- Three of these hold a round flange at any angle while it is trimmed, then lock it.
- Datum: axis of an M4 screw, 54.5 mm from the flange's centre.
- The flange's edge is 4.5 mm inward of the screw. Its face stands 0.2 mm above the face that the screw enters.
- Outward, a cover's wall begins 5.2 mm from the screw.
- Screw tightened to 0.8 Nm, about 1,000 N.
- Inside a closed, dry housing that gets warm.
- 9,000 a year.

The clamp is a small lever: the screw pulls in the middle, the toe presses on the flange, the heel on the fixed face. Toe and heel lie almost equally far from the screw, so the flange gets about half the pull, 500 N at each clamp.

That bends the plate beside the hole with 500 × 4.5 = 2,250 Nmm. At 12 mm wide, 2 mm thick and with a 4.3 mm hole, this makes some 440 MPa. Mild steel would stay bent; hardened spring steel does not. The 0.2 mm step is taken up by tilt, not by spring: the plate leans 1.3° on the flange's edge, and flexes only about 0.01 mm.

The toe reaches 7 mm inward and so overlaps the flange by 2.5 mm. The heel reaches 4.4 mm outward and is rounded, staying clear of the cover. The die punches the hole, then the blank, from soft strip; the pieces are tumbled, hardened and tempered to some 45 HRC, and blackened.

CAD program (build123d, mm):

```python
"""Tacho clamp."""

import math
from build123d import *

CLAMP, CLAMP_HOLE = (7, 4.4, 12, 2), 4.3  # reach inward and outward of its screw, width, thickness; 0.8 Nm draws its heel down


def outline(points, plane=Plane.XY):
    """A sketch through the points; a third number rounds that corner."""
    if sum(a[0] * b[1] - b[0] * a[1] for a, b in zip(points, [*points[1:], points[0]])) < 0:
        points = points[::-1]
    with BuildSketch(plane) as sketch:
        Polygon(*[p[:2] for p in points], align=None)
        for radius in sorted({p[2] for p in points if len(p) > 2}):
            corners = [p[:2] for p in points if p[2:] == (radius,)]
            fillet([v for v in sketch.vertices() if any(math.dist((v.X, v.Y), c) < 1e-4 for c in corners)], radius)
    return sketch.sketch


def clamp_outline():
    inward, outward, width, _ = CLAMP
    return [(-inward, -width / 2, 1.5), (outward, -width / 2, 4.4), (outward, width / 2, 4.4), (-inward, width / 2, 1.5)]


with BuildPart() as clamp:
    extrude(outline(clamp_outline()), CLAMP[3])
    Hole(CLAMP_HOLE / 2)

result = clamp.part
```
